Carries a cassette deck's playback head and two pinch arms toward the tape. Positions x/y in mm, in play, from midway between the reels; z from the deck. The part withdraws 5.5 toward +x.

- Deck rivets, 3 mm shanks: 51/±34. Rocker post's collar, 4 mm: -24/0.
- Fixed pillar, x 30 to 37.5, 5 wide: stops the part in play.
- A cam, with ramps at 23 degrees to y, pushes it back at -39/10.
- Spring: 7.5 outside, bore 6.4, z 5.2, between x 47 and a wall at 62; pushes 5 to 7 N.
- Head: M2 screws 42/±8.5, one through a 6 mm spacer and one through a spring; ears at z 6.8.
- Pinch arms: 2 mm posts at 40.3/±40. Their fingers, 3 mm, reach down to z 0.1 at 40.3/±16 and swing 2 toward +x from their stop.
- Pinch springs, bore 3.4: bear at 50.3/±26, z 11.5.
- Gears turn above it from z 1; between the reels keep within y ±7.
- The deck is slotted under the arms' posts and the head's screws, whose ends stand up to 0.5 below the part.
- 200,000 a year.

Gears run from z 1, so the part must be a thin sheet that slides flat on the deck. I use galvanised steel, 0.8 mm thick, from a progressive die.

It is a T. The wing, 90 mm wide, carries head and arms. A tongue 12 mm wide runs between the reels to the cam and ends in a nose of 6 mm radius. The nose's flanks stand at 27 degrees, steeper than the cam's 23, so only the round tip touches. The piece is tumbled, because that tip slides.

Slots on the two rivets and on the rocker post's collar guide it. The collar is 75 mm from the rivets, so the off-centre push at y 10 doesn't jam it. Another slot's end meets the pillar and sets the play position.

Tabs bent up seat the three springs on drawn collars. Collars also give the head's M2 screws 1.5 mm of thread. The arms' fingers reach into openings whose edges are their stops. Each opening is 5.5 mm long, from its stop edge at x 38.8 to x 44.3. A 3 mm finger and its swing of 2 would fill 5 mm completely, so a finger that is held off could jam on the far edge and keep the part from reaching the pillar; the longer opening leaves it 0.5 mm.

The part in CadQuery (millimetres):

```python
"""Head carrier."""

from math import cos, radians, tan
import cadquery as cq

T = 0.8
COLLAR = {2: 0.7, 2.2: 0.7, 3: 1, 4.5: 1.2, 5.5: 1.4}  # height of a drawn collar, by its bore; tapped, it engages 3.6 pitches or more
TAB_W = 9
PLAY = 0.2
TAPE_Z = 11.5
SHAFT = 2
NOSE = (-39, 10)
NOSE_R = 6
NOSE_FLANK = 27
HEAD_STROKE = 5.5
CARRIER_X, CARRIER_W, TONGUE_W, CARRIER_TAB, CARRIER_SPRING_Z = (36.5, 55), 90, 12, 47, 5.2
CARRIER_RIVETS = [(51, 34), (51, -34)]
HEAD_SCREWS = [(42, 8.5), (42, -8.5)]
ARM_PIVOT = (40.3, 40)
ARM_FINGER = (0, -24)
ARM_SEAT = (2, -14)
PILLAR_X = (30, 37.5)
PILLAR_W = 5
ROCKER_PIVOT = (-24, 0)
SPRINGS = {  # wire, outside, coils, free and fitted length
    "Pinch spring": (0.3, 4, 6, 16, 8)}
X = (1, 0, 0)
Z = (0, 0, 1)


def span(middle, size):
    return middle - size / 2, middle + size / 2


def oblongs(spots, w, h, r=0.5):
    return cq.Workplane("XY").pushPoints(spots).rect(w, h).extrude(T).edges("|Z").fillet(r)


def rod(at, way, d, length):
    return cq.Workplane(cq.Plane(origin=at, normal=way)).circle(d / 2).extrude(length)


def collar(body, at, way, d):
    """A collar drawn from the sheet, for a thread, a bearing or a spring's seat. at lies on the flat side."""
    height = T + COLLAR[d]
    return body.union(rod(at, way, d + T, height)).cut(rod(at, way, d, height))


def flange(body, at, width, height, t=T, corner=1.5):
    """A leg bent up from the sheet with inside radius t, and its reliefs. at: the middle of the outside corner."""
    relief = (
        cq.Workplane("XY")
        .box(height + 3 * t, width + 2.4, t, centered=(False, True, False))
        .translate((at[0] - 3 * t, at[1], at[2]))
    )
    leg = (
        cq.Workplane("XZ", origin=at)
        .moveTo(-3 * t, 0)
        .lineTo(-2 * t, 0)
        .tangentArcPoint((0, 2 * t), relative=False)
        .lineTo(0, height)
        .lineTo(-t, height)
        .lineTo(-t, 2 * t)
        .tangentArcPoint((-2 * t, t), relative=False)
        .lineTo(-3 * t, t)
        .close()
        .extrude(width / 2, both=True)
        .edges(">Z and |X")
        .fillet(corner)
    )
    return body.cut(relief).union(leg)


(near, far), tongue, wing = CARRIER_X, TONGUE_W / 2, CARRIER_W / 2
apex, cheek = NOSE[0] + NOSE_R - NOSE_R / cos(radians(NOSE_FLANK)), NOSE[1] + 5.5
flank = lambda y: (apex + abs(y - NOSE[1]) * tan(radians(NOSE_FLANK)), y)

part = (
    cq.Workplane("XY")
    .polyline([flank(NOSE[1]), flank(-tongue), (near, -tongue), (near, -wing), (far, -wing), (far, wing), (near, wing), (near, tongue),
               (-20, tongue), (-30, cheek), flank(cheek)])
    .close()
    .extrude(T)
    .edges("|Z and (not <X)")
    .fillet(1.5)
    .edges("|Z and <X")
    .fillet(NOSE_R)
)
part = (
    part
    .cut(oblongs([(ROCKER_PIVOT[0] - HEAD_STROKE / 2, 0)], HEAD_STROKE + 4.6, 4 + PLAY, 2))
    .cut(oblongs([((sum(PILLAR_X) - HEAD_STROKE - 0.2) / 2, 0)], PILLAR_X[1] - PILLAR_X[0] + HEAD_STROKE + 0.2, PILLAR_W + PLAY, 0.4))
    .cut(oblongs([(x - HEAD_STROKE / 2, y) for x, y in CARRIER_RIVETS], HEAD_STROKE + 3.4, 3.2, 1.5))
    # the fingers' openings: a stop edge at one end, and 0.5 to spare beyond the swing at the other
    .cut(oblongs([(ARM_PIVOT[0] + ARM_FINGER[0] + 1.25, y) for y in span(0, 2 * (ARM_PIVOT[1] + ARM_FINGER[1]))], 5.5, 4))
    .cut(cq.Workplane("XY").pushPoints([ARM_PIVOT, (ARM_PIVOT[0], -ARM_PIVOT[1])]).circle(SHAFT / 2).extrude(T))
)

seat = ARM_PIVOT[0] + ARM_SEAT[0] + SPRINGS["Pinch spring"][4] + T
for y in span(0, 2 * (ARM_PIVOT[1] + ARM_SEAT[1])):
    part = flange(part, (seat, y, 0), 6.5, TAPE_Z + 3.5)
    part = collar(part, (seat, y, TAPE_Z), (-1, 0, 0), 2.2)
part = flange(part, (CARRIER_TAB, 0, 0), TAB_W, CARRIER_SPRING_Z + 4.4)
part = collar(part, (CARRIER_TAB - T, 0, CARRIER_SPRING_Z), X, 4.5)
for spot in HEAD_SCREWS:
    part = collar(part, (*spot, 0), Z, 2)

result = part
```
